Please design the plate that closes the underside of a robot arm's foot. It is clamped between the foot and a flat pedestal, and carries the cable inlet inside.

Datum is the centre, with 0° toward the cable's exit. The foot's underside is a ring, 182 to 240 mm across. On a 210 mm circle there are six M10 bolts from 30° at 60° steps, two 8 mm pedestal dowels at 120° and 240° that go on into the foot, and three M4 threads in the foot, 10 mm deep, at 60°, 180° and 300°. The inlet's bracket has two 3.4 mm holes at x −64, y ±14, and the cable clamp two at x 76, y ±11. Both are fitted from above.

Each M10 bolt clamps with 20 kN. The plate must stay on the foot while the arm is moved about. Indoor hall, IP54. 400 a year.

The plate is squeezed rather than bent: 6 × 20 kN over the foot's ring is about 6 MPa. Sheet 5052 is ample, laser cut to a 240 mm disc that ends flush with the foot.

The thickness, 4 mm, comes from the small screws. It gives the inlet's four M3 threads eight turns, and lets the M4 heads sink 2.25 mm, so that nothing stands proud on the pedestal. Those three countersunk screws hold the plate until the floor bolts clamp it.

The bolt holes are 11 mm. The dowel holes are 8.5 mm, so the dowels locate the foot itself and the plate cannot fight them. The laser cuts the disc and these eight holes. The M4 holes and M3 threads are drilled, countersunk and tapped in a jig, then the plate is painted.

The part in CadQuery (millimetres):

```python
"""Foot plate."""

import math
import cadquery as cq

CLEARANCE = {2.5: 2.9, 3: 3.4, 4: 4.5, 5: 5.5, 6: 6.6, 8: 9, 10: 11}
COUNTERSINK = 2.25  # ISO 10642: times the thread
FOOT_D = 240
FOOT_RIM = 24
PLATE_T = 4
FLOOR_CIRCLE, FLOOR_BOLTS, FIRST_FLOOR_BOLT = 210, 6, 30
FLOOR_BOLT = (10, FOOT_RIM + PLATE_T)  # an M10x45 that goes 17 into the stand; it is drawn down to the mounting face only
FLOOR_DOWEL, FLOOR_DOWEL_ANGLES = 8, (120, 240)
PLATE_SCREWS, FIRST_PLATE_SCREW, PLATE_SCREW = 3, 60, (4, 12)
CLAMP_AT = 76
CLAMP_PITCH = 22
BRACKET_AT = -44
BRACKET_LEG = 40
BRACKET_PITCH = 28
CONNECTOR_SCREW = (3, 6)


def polar(radius, angle):
    return radius * math.cos(math.radians(angle)), radius * math.sin(math.radians(angle))


def underside_at(z):
    """A face that looks down; its Y is the piece's -Y."""
    return cq.Workplane(cq.Plane(origin=(0, 0, z), xDir=(1, 0, 0), normal=(0, 0, -1)))


def floor_dowel_spots():
    return [polar(FLOOR_CIRCLE / 2, angle) for angle in FLOOR_DOWEL_ANGLES]


def clamp_spots():
    return [(CLAMP_AT, side * CLAMP_PITCH / 2) for side in (1, -1)]


def bracket_spots():
    return [(BRACKET_AT - BRACKET_LEG / 2, side * BRACKET_PITCH / 2) for side in (1, -1)]


plate = cq.Workplane("XY").circle(FOOT_D / 2).extrude(PLATE_T)

result = (
    plate.copyWorkplane(underside_at(0))
    # floor bolt holes
    .polarArray(FLOOR_CIRCLE / 2, FIRST_FLOOR_BOLT, 360, FLOOR_BOLTS)
    .hole(CLEARANCE[FLOOR_BOLT[0]])
    # floor dowel holes
    .pushPoints(floor_dowel_spots())
    .hole(FLOOR_DOWEL + 0.5)
    # plate screw holes
    .polarArray(FLOOR_CIRCLE / 2, FIRST_PLATE_SCREW, 360, PLATE_SCREWS)
    .cskHole(CLEARANCE[PLATE_SCREW[0]], COUNTERSINK * PLATE_SCREW[0], 90)
    # threads for bracket and clamp
    .pushPoints(bracket_spots() + clamp_spots())
    .hole(CONNECTOR_SCREW[0])
)
```
